This link carries a robot's shoulder drive on its turning base; 400 a year. Datum: bench level on the vertical base axis. The base drive's spigot, Ø107, spans z = 172 to 185, with sixteen radial M4 threads at z = 178.5. The shoulder drive's axis runs along y at z = 364. Its Ø107 spigot spans y = −16 to −3, with the same threads at y = −9.5. On both, the threads lie at ±12, 25, 38 and 58° from ±x, and a 2.5 mm pin at 72°: from +x to −y below, from −x to +z above. Above its spigot the base drive's hub stands inside the link to z = 212.5, Ø107 up to z = 186 and tapering to Ø103 at z = 190, and its wire bracket to z = 228. A band, Ø115 inside and Ø118 outside, covers each joint, at z = 150 to 185 and y = −16 to 19; the link turns inside the lower one. Behind y = −16 the drive is Ø102 for 39 mm, then Ø84 to 65 mm, with electronics to 88 mm. On the +y side the upper arm swings ±132°, from a Ø118 barrel at y = 19, and crosses y = 0 some 110 mm off the axis. Each drive gives up to 204 N m. Wires pass inside; people work beside it.

The link has to be hollow for the drive and wires, and it bends from a vertical barrel into a horizontal one. A sand casting in A356 on a core gives that in one piece at 400 a year without a steel die. It is ground and painted, as people touch it.

The wall is 4 mm. It rises from the base as a cylinder of 118 mm, is scooped away on the +y side where the upper arm swings, and swells on the other side into a dome over the drive's electronics. Just above the base drive's hub it also draws in to a waist, 84 mm wide at z = 240, to make room for the flanks of the upper arm. A higher scoop at the full width of 118 mm would leave about 3 mm at the ends of the swing. That keeps the castings apart but is 22 mm short of the 25 mm a finger needs: 204 N m some 140 mm off the axis would crush it with over 1000 N. The low scoop and the waist leave about 26 mm at ±132°. Sand castings can scatter by more than the 1 mm to spare, so a 25 mm gauge is tried at both ends of the swing, and the link is ground where it sticks.

The hub sets how low the scoop can go: its bevelled top edge keeps about 2 mm of air inside the wall. The waist has a section modulus of some 20 000 mm³, so 204 N m bends it with about 10 MPa, which is little for A356.

Both ends are machined to necks 13 mm long and 3.7 mm thick, with countersunk holes for the M4 screws and a slot for the pin. Between the holes a neck keeps some 900 mm², so 204 N m at a radius of 55 mm gives about 4 MPa in shear.

The model, in FreeCAD:

```python
"""Shoulder."""

import math
import FreeCAD as App
import Part
from FreeCAD import Vector

SHOULDER_HEIGHT = 364
COLUMN_D = 118
J1_Z = 150
J2_Y = -16
BAND_W = 35
BAND_T = 1.5
SEAM = 0.3
WALL = 4
NECK_L = 13
NECK_ROOT = 3
NECK_TAPER = 5
NECK_SCREW_Z = 6.5
CLOCK_PIN = 2.5
CLOCK_SLOT = 4.5
PLAY = 0.03
LEAD_IN = 0.4


def upright(*rows):
    """Rows of a link that is symmetric about x = 0: inner y and z, outer y and z, half width, flatness of the inner side."""
    return [(0, yi, zi, 0, yo, zo, half, 0, 0, flat) for yi, zi, yo, zo, half, flat in rows]


SHOULDER_START = J1_Z + BAND_W
# Low scoop and waist leave a finger its 25 mm beside the upper arm at the ends of J2's range; below them the wall just clears J1's hub
SHOULDER_ROWS = upright(
    (59, SHOULDER_START, -59, SHOULDER_START, 59, 0), (59, 199, -59, 199, 59, 0), (59, 210, -59, 210, 59, 0),
    (55, 221, -60, 216, 54, 0), (29, 231, -64, 234, 39, -0.1), (1, 252, -80, 268, 45, 0.1),
    (-24, 279, -111, 314, 57, 0.3), (-29, 296, -131, 351, 58, 0.2), (-28, 304, -118, 403, 59, 0.05),
    (-25, 305, -81, 423, 59, 0), (-20, 305, -38, 423, 59, 0), (J2_Y, 305, J2_Y, 423, 59, 0))
CLEARANCE = {2: 2.4, 2.5: 2.7, 3: 3.4, 4: 4.5, 5: 5.5}
SUNK_HEAD = 2.24


def polar(r, angle, z=0):
    return Vector(r * math.cos(math.radians(angle)), r * math.sin(math.radians(angle)), z)


def facing(at, way, x):
    return App.Placement(at, App.Rotation(x, way.cross(x), way, "ZXY"))


def radial(d, angle, z):
    return facing(polar(d / 2, angle, z), polar(1, angle), polar(1, angle + 90, 1))


def radial_ring(d, quarter, z):
    """The angles of one quarter, mirrored all round."""
    return [radial(d, angle, z) for angle in sorted({(half + side * a) % 360 for a in quarter for side in (1, -1) for half in (0, 180)})]


SPIGOT_D = 107
SPIGOT_SCREW = 4
SPIGOT_ANGLES = (12, 25, 38, 58)
PIN_ANGLE = 72
NECK_D = COLUMN_D - 2 * (BAND_T + SEAM)


def half_section(*corners):
    """The face of a turned piece, from corners (diameter, z) or (diameter, z, chamfer)."""
    spots, points = [Vector(c[0] / 2, 0, c[1]) for c in corners], []
    for k, (corner, spot) in enumerate(zip(corners, spots)):
        beside = (spots[k - 1], spots[(k + 1) % len(spots)])
        points += [spot + (other - spot).normalize() * corner[2] for other in beside] if len(corner) > 2 else [spot]
    return Part.Face(Part.makePolygon(points + [points[0]]))


def turned(*corners):
    return half_section(*corners).revolve(Vector(0, 0, 0), Vector(0, 0, 1), 360)


def blended(rows, u):
    """The row at u (0 to 1) on the cubic B-spline that the rows steer."""
    spans = len(rows) - 3
    knots = [0] * 3 + list(range(spans + 1)) + [spans] * 3
    k = max(0, min(int(u * spans), spans - 1))
    near = list(rows[k:k + 4])
    for level in (1, 2, 3):
        for j in range(3, level - 1, -1):
            share = (u * spans - knots[k + j]) / (knots[k + j + 4 - level] - knots[k + j])
            near[j] = [a + (b - a) * share for a, b in zip(near[j - 1], near[j])]
    return near[3]


def skin_point(rows, u, turn, wall=0):
    """A point of a link's surface, or of the room inside that wall."""
    row = blended(rows, u)
    inner, outer, side = Vector(*row[0:3]), Vector(*row[3:6]), Vector(*row[6:9])
    middle = (inner + outer) * 0.5
    point = middle + (inner - outer) * (0.5 * (math.cos(turn) + row[9] * math.sin(turn) ** 2)) + side * math.sin(turn)
    if wall:
        along = (skin_point(rows, u + 1e-5, turn) - point) * 1e5
        around = (skin_point(rows, u, turn + 1e-5) - point) * 1e5
        normal = along.cross(around).normalize()
        point = point + normal * math.copysign(wall, normal.dot(middle - point))
    return point


def spline(points, start, end):
    """The smooth cubic edge that passes the points at parameters 0, 1, 2..., with the given derivatives at its ends."""
    last = len(points) - 1
    slopes, ratios = [start], [0]
    for k in range(1, last):
        ratio = 1 / (4 - ratios[-1])
        slopes.append(((points[k + 1] - points[k - 1]) * 3 - slopes[-1]) * ratio)
        ratios.append(ratio)
    slopes.append(end)
    for k in range(last - 1, 0, -1):
        slopes[k] = slopes[k] - slopes[k + 1] * ratios[k]
    after = [p + s * (1 / 3) for p, s in zip(points, slopes)]
    before = [p - s * (1 / 3) for p, s in zip(points, slopes)]
    poles = [points[0], after[0]] + [after[k] * 2 - before[k + 1] for k in range(1, last)] + [before[last], points[last]]
    curve = Part.BSplineCurve()
    curve.buildFromPolesMultsKnots(poles, [4] + [1] * (last - 1) + [4], [float(k) for k in range(last + 1)], False, 3)
    return curve.toShape()


def skin(rows, wall=0):
    """A link's body, lofted through sections that fan from one joint to the next."""
    count, sections = 5 * (len(rows) - 3), []
    for i in range(count + 1):
        def at(turn):
            return skin_point(rows, i / count, turn, wall)

        quarters = []
        for quarter, steps in enumerate((6, 5, 5, 6)):  # the flattened inner side takes more points
            step = math.pi / 2 / steps
            turns = [quarter * math.pi / 2 + k * step for k in range(steps + 1)]
            ways = [(at(t + 1e-3) - at(t - 1e-3)) * (step / 2e-3) for t in (turns[0], turns[-1])]
            quarters.append(spline([at(t) for t in turns], *ways))
        sections.append(Part.Wire(quarters))
    return Part.makeLoft(sections, True, False, False, 8)


# the neck on a drive's output is the housing's neck turned end for end
J1_NECK = App.Placement(Vector(0, 0, J1_Z + BAND_W), App.Rotation(Vector(1, 0, 0), 180))
J2_NECK = facing(Vector(0, J2_Y, SHOULDER_HEIGHT), Vector(0, 1, 0), Vector(-1, 0, 0))
SHOULDER_NECKS = [J1_NECK, J2_NECK]


def about_z(angle):
    return App.Placement(Vector(0, 0, 0), App.Rotation(Vector(0, 0, 1), angle))


def neck_holes(frame):
    """Cutters for the countersunk screw holes around a neck."""
    d, sink = CLEARANCE[SPIGOT_SCREW], SUNK_HEAD * SPIGOT_SCREW
    cutter = turned((0, 0.5), (sink + 1, 0.5), (d, (d - sink) / 2), (d, -4.5), (0, -4.5))
    return [cutter.transformed((frame * p).toMatrix()) for p in radial_ring(NECK_D - 0.6, SPIGOT_ANGLES, NECK_SCREW_Z)]


def clock_slot(frame):
    width = CLOCK_PIN + PLAY
    slot = Part.makeBox(5, width, CLOCK_SLOT, Vector((SPIGOT_D + NECK_D) / 4 - 2.5, -width / 2, NECK_L - CLOCK_SLOT))
    return slot.transformed((frame * about_z(PIN_ANGLE)).toMatrix())


def neck(frame):
    ring = turned((SPIGOT_D, -NECK_ROOT), (NECK_D, -NECK_ROOT - NECK_TAPER),
                  (NECK_D, NECK_L, LEAD_IN), (SPIGOT_D, NECK_L, LEAD_IN))
    return ring.transformed((frame * about_z(42)).toMatrix())


def add_necks(shell, necks):
    """Puts necks, with their screw holes and slots, on a link."""
    shell = shell.fuse([neck(frame) for frame in necks])
    for frame in necks:
        shell = shell.cut(neck_holes(frame))
        shell = shell.cut(clock_slot(frame))
    return shell


rows = SHOULDER_ROWS
wall = WALL
necks = SHOULDER_NECKS

shell = skin(rows).cut(skin(rows, wall))
result = add_necks(shell, necks)
Part.show(result)
```
